- Joins an electric gripper to a robot's tool flange. The gripper must come off without disturbing this part.
- Datum: the flange's face, sizes toward the gripper.
- Flange to ISO 9409-1-50-4-M6: four M6 threads on a 50 mm circle, usable for 7.8 mm; a recess of 31.5 mm, 6 mm deep; a 6 mm pin hole on the same circle, midway between two threads.
- The gripper's body is a tube with a 64 mm bore and 70 mm outside. It begins at 10 mm. Four radial M3 countersunk screws hold it at 14 mm, 90° apart, the first in line with the pin.
- A circuit board in the body sits 22 mm up. Its plugs and wires hang toward the flange.
- Bending at the flange: 9 N m from load and gripper.
- Steam and wiping.
- 500 a year.

Two round fits on one axis and 500 pieces a year call for turning. The bar is 6061, anodised against steam.

Toward the robot a pilot of 31.46 mm enters the recess by 4 mm, and a pressed 6 mm pin sets the angle. Toward the gripper a spigot of 63.96 mm rises 8 mm into the body. Its four M3 threads lie across the axis, so the body comes off from the side screws while the M6 screws stay tight.

A disc 75 mm across and 10 mm thick lies between them. The M6 heads sink to 3.5 mm above the flange, so M6 × 10 screws reach 6.5 mm into threads that are good for 7.8 mm. With 9 N m over a bolt spacing of 35 mm, each screw of a pair carries about 130 N.

The inside is hollowed to 54 mm, down to 6.5 mm, which leaves the board's plugs and wires their room.

The model, in CadQuery:

```python
"""Gripper coupling."""

import cadquery as cq

FIT = 0.04
LEAD_IN = 0.5
CLEARANCE = {2.5: 2.9, 3: 3.4, 4: 4.5, 6: 6.6, 8: 9}
TOOL_PCD = 50
TOOL_RECESS = 31.5
TOOL_PIN = 6
TOOL_BOLTS = (45, 135, 225, 315)
COUPLING_D, COUPLING_T = 75, 10
COUPLING_SPIGOT, COUPLING_TOP, COUPLING_SEAT, COUPLING_BORE, COUPLING_ROOM, COUPLING_FLOOR = 64, 18, 3.5, 24, 54, 6.5


def coupling_outline():
    pilot, spigot, bore = (TOOL_RECESS - FIT) / 2, (COUPLING_SPIGOT - FIT) / 2, COUPLING_BORE / 2
    rim, room = COUPLING_D / 2, COUPLING_ROOM / 2
    return [
        (bore, -4),
        (pilot - LEAD_IN, -4),
        (pilot, -4 + LEAD_IN),
        (pilot, 0),
        (rim - 1, 0),
        (rim, 1),
        (rim, COUPLING_T - 1),
        (rim - 1, COUPLING_T),
        (spigot, COUPLING_T),
        (spigot, COUPLING_TOP - LEAD_IN),
        (spigot - LEAD_IN, COUPLING_TOP),
        (room + LEAD_IN, COUPLING_TOP),
        (room, COUPLING_TOP - LEAD_IN),
        (room, COUPLING_FLOOR),
        (bore, COUPLING_FLOOR),
    ]


def coupling_holes():
    """M3 holes through the spigot wall, on the X and Y axes."""
    centre = (0, 0, (COUPLING_T + COUPLING_TOP) / 2)
    along_x = cq.Workplane("YZ", origin=centre).circle(3 / 2).extrude(COUPLING_SPIGOT / 2 + 1, both=True)
    along_y = cq.Workplane("XZ", origin=centre).circle(3 / 2).extrude(COUPLING_SPIGOT / 2 + 1, both=True)
    return along_x.union(along_y)


def coupling_pin_hole():
    """Reamed from below, with the drill's tip running into the spigot wall."""
    r, depth = (TOOL_PIN - 0.02) / 2, COUPLING_FLOOR + 3
    return (
        cq.Workplane("XZ", origin=(0, TOOL_PCD / 2, 0))
        .polyline([(0, -0.15), (r, -0.15), (r, depth - 0.6 * r), (0, depth)])
        .close()
        .revolve(360, (0, 0, 0), (0, 1, 0))
    )


part = (
    cq.Workplane("XZ")
    .polyline(coupling_outline())
    .close()
    .revolve(360, (0, 0, 0), (0, 1, 0))
)

part = (
    part.copyWorkplane(cq.Workplane("XY", origin=(0, 0, COUPLING_TOP)))
    .polarArray(TOOL_PCD / 2, TOOL_BOLTS[0], 360, len(TOOL_BOLTS))
    .cboreHole(CLEARANCE[6], 11, COUPLING_TOP - COUPLING_SEAT)
)

result = part.cut(coupling_holes()).cut(coupling_pin_hole())
```
